A storage tower goes to site in flat frames and is bolted together there. This piece is the fixed half of each bolted joint.

Requirements:
- It mates with a flange 150 x 240 mm and 12 mm thick, with four 13.5 mm holes at 100 x 196 mm about its middle.
- The flange's bolts are M12 x 25 and come from the flange's side.
- Its back lies on the wall of a closed tube, 120 or 150 mm wide, which the bolts must not touch. Nobody can reach behind it.
- The worst joint is pulled straight apart with 6 kN, when a loaded lift leans on the tower.
- 320 a year.

With a closed tube behind the joint there is no place for nuts, so the pad itself must hold the threads. It is a laser-cut plate of S235, 150 x 240 mm like the flange, with four M12 threads drilled and tapped through at 100 x 196.

The thickness follows from the bolt. Of its 25 mm, 12 lie in the flange and 13 reach into the pad, a little more than one diameter of thread. At 15 mm thick, the pad keeps the bolt's end 2 mm off the tube. The pull of 6 kN is only 1.5 kN a bolt, so strength asks for nothing more.

Both faces stay as rolled. On a 150 mm tube the pad is welded round its edge. On a 120 mm tube its long edges stand out 15 mm a side, so there it is welded across its two ends only. Two welds 96 mm long with a 4 mm throat carry the 6 kN at 8 MPa.

CAD program (FreeCAD, mm):

```python
"""Tower pad."""

import FreeCAD as App
import Part
from FreeCAD import Vector

SIDES = (-1, 1)


def grid(dx, dy, x=0, y=0):
    """The four corners of a rectangle about (x, y)."""
    return [(x + i * dx / 2, y + j * dy / 2) for i in SIDES for j in SIDES]


TOWER_PAD = (150, 240, 15)
TOWER_BOLTS = grid(100, 196)


def drilled_plate(slab, *patterns):
    """A plate about its middle, with patterns of (points, diameter) through it."""
    w, h, t = slab
    plate = Part.makeBox(w, h, t, Vector(-w / 2, -h / 2, 0))
    for points, d in patterns:
        for x, y in points:
            plate = plate.cut(Part.makeCylinder(d / 2, t + 2, Vector(x, y, -1)))
    return plate


result = drilled_plate(TOWER_PAD, (TOWER_BOLTS, 12))
Part.show(result)
```
